Please design the spring that keeps a carbon brush on its commutator. The brush's face is 5 x 8 mm, and it wants 30 to 55 kPa from new until it has worn by 3 mm.

The brush slides along a line through the motor's axis. New, its back end lies 21 mm from the axis. The spring sits on a plastic post, 4.8 mm across and 4.5 mm high under its head, 18.35 mm along that line and 12.5 mm to the side. It reaches the brush through a slot 2 mm wide in the guide's wall, with its middle 4.1 mm above the plate. A 2 mm peg, 6.3 mm nearer the axis than the post's centre and 1.65 mm further from the line, can take the reaction.

The pressure has to stay fairly even as the brush wears. Every motor has two, so 100,000 a year.

A coil spring behind the brush would need length that isn't there and would lose force quickly. A torsion spring on the post has a long arm, so 3 mm of wear turns it by only 3 / 12.5 rad, or 14 degrees.

I coil it from 0.7 mm spring wire at a mean radius of 3 mm, which leaves 5.3 mm inside for the 4.8 mm post. With 4.25 turns at a pitch of 0.8 mm the coil is 4.1 mm high, which leaves it 0.4 mm of play under the post's head. Drawn 0.35 mm clear of the plate, its upper leg comes off at 4.1 mm, level with the slot. The leg is 13.5 mm long and ends 1 mm past the brush's middle. The 7.5 mm tail rests on the peg.

The stiffness is about 28 Nmm per radian. Wound 50 degrees beyond where it sits, it gives 24 Nmm, or 2 N on a new brush, which is 49 kPa. A worn brush still gets 1.4 N, or 35 kPa.

The part in CadQuery (millimetres):

```python
"""Brush spring, drawn as it sits on a new brush; free, its leg stands 50 degrees further clockwise, toward -x.
Torsion spring about z, wound clockwise. Its tail points to -x at the bottom of the coil, its leg to -y at the top.
z is the post's axis, z = 0 the plate's face, and the motor's axis lies toward -x."""

import cadquery as cq

SPRING_WIRE = 0.7
SPRING_COIL_R = 3
SPRING_TURNS = 4.25
SPRING_PITCH = 0.8
SPRING_LEG = 13.5
SPRING_TAIL = 7.5
SPRING_FOOT = 0.7

wire = SPRING_WIRE / 2
coil = cq.Wire.makeHelix(SPRING_PITCH, SPRING_TURNS * SPRING_PITCH, SPRING_COIL_R, lefthand=True)
helix = coil.Edges()[0].moved(cq.Location((0, 0, SPRING_FOOT), (0, 0, 90)))
start, end = helix.startPoint(), helix.endPoint()
tail = cq.Edge.makeLine(start - cq.Vector(SPRING_TAIL, 0, 0), start)
leg = cq.Edge.makeLine(end, end - cq.Vector(0, SPRING_LEG, 0))
path = cq.Wire.assembleEdges([tail, helix, leg])

spring = (
    cq.Workplane("YZ", origin=tail.startPoint().toTuple())
    .circle(wire)
    .sweep(path, transition="transformed")
)

result = spring
```
